Design the grab rail on the door side of the crane model's operator cab. It follows the cab's front edge from floor to roof, runs back over the roof, and has a foot bar along the sill.

Datum is the cab's rear lower corner, with x rearward and z up, so the cab lies at negative x. The side wall is flat. Its front edge runs from x −43 at the sill through (−41.5, 13) to (−32.5, 35), where the flat roof starts. Two sockets, 1.2 mm in diameter and 1 mm deep, are in the wall at (−29, 32.9) and (−9, 32.9). A door hinge stands 0.4 mm proud between x −5 and −1, from z 3 upward.

Owners will push on the rail when they tilt the cab. Pale colour, 3,000 a year.

The rail is thin, bent and flat on one side, so it is moulded in ABS as one flat piece 1.1 mm thick. It draws straight across its thickness with no undercut.

The foot bar is 41.8 mm long and 1.4 mm high. It lies on the wall below the hinge and gives the longest glue line. From its front end a 1.1 mm bar climbs just ahead of the cab's edge, turns back about 1.5 mm clear of the roof and comes down to the rear socket. A second short post drops to the front socket, and a small tie near z 14 steadies the long front run.

At each socket a 1.7 mm boss carries a 1.1 mm peg, 0.9 mm long. Pegs at the top and glue at the sill hold the rail at both ends when it is pushed.

The part in FreeCAD (millimetres):

```python
"""Cab rail."""

import math

import FreeCAD as App
import Part
from FreeCAD import Vector

PEG = 1.1
PEG_L = 0.9
BAR = 1.1
CAB_RAIL_PEGS = ((-29, 32.9), (-9, 32.9))


def post(start, end):
    """A square-ended bar of even width between two points in x z."""
    a, b = Vector(start[0], 0, start[1]), Vector(end[0], 0, end[1])
    along = (b - a).normalize()
    side = Vector(-along.z, 0, along.x) * (BAR / 2)
    outline = Part.makePolygon([a - side, b - side, b + side, a + side, a - side])
    return Part.Face(outline).extrude(Vector(0, -1.1, 0))


def rounded_path(points, radius):
    """An open wire through the points, with its corners rounded."""
    edges = []
    start = points[0]
    for before, corner, after in zip(points, points[1:], points[2:]):
        back = (before - corner).normalize()
        ahead = (after - corner).normalize()
        half = back.getAngle(ahead) / 2
        reach = radius / math.tan(half)
        arc_start = corner + back * reach
        arc_end = corner + ahead * reach
        middle = corner + (back + ahead).normalize() * (radius / math.sin(half) - radius)
        edges.append(Part.LineSegment(start, arc_start).toShape())
        edges.append(Part.Arc(arc_start, middle, arc_end).toShape())
        start = arc_end
    edges.append(Part.LineSegment(start, points[-1]).toShape())
    return Part.Wire(edges)


rail = Part.makeBox(41.8, 1.1, 1.4, Vector(-23.9 - 41.8 / 2, -1.1, 0.8 - 1.4 / 2))

# The bent bar, with round ends
points = ((-44.3, 1), (-42.8, 13.4), (-33.3, 37), (CAB_RAIL_PEGS[1][0], 37), CAB_RAIL_PEGS[1])
path = rounded_path([Vector(x, 0, z) for x, z in points], 1.5)
outline = path.makeOffset2D(BAR / 2).Wires[0]
frame = Part.Face(outline).extrude(Vector(0, -1.1, 0))

bosses = [Part.makeCylinder(1.7 / 2, 1.1, Vector(x, 0, z), Vector(0, -1, 0)) for x, z in CAB_RAIL_PEGS]
pegs = [Part.makeCylinder(PEG / 2, PEG_L, Vector(x, 0, z), Vector(0, 1, 0)) for x, z in CAB_RAIL_PEGS]

result = rail.multiFuse(
    [
        frame,
        post((-42.3, 14.5), (-39.8, 13.5)),
        post((CAB_RAIL_PEGS[0][0], 37), CAB_RAIL_PEGS[0]),
    ]
    + bosses
    + pegs
).removeSplitter()
Part.show(result)
```
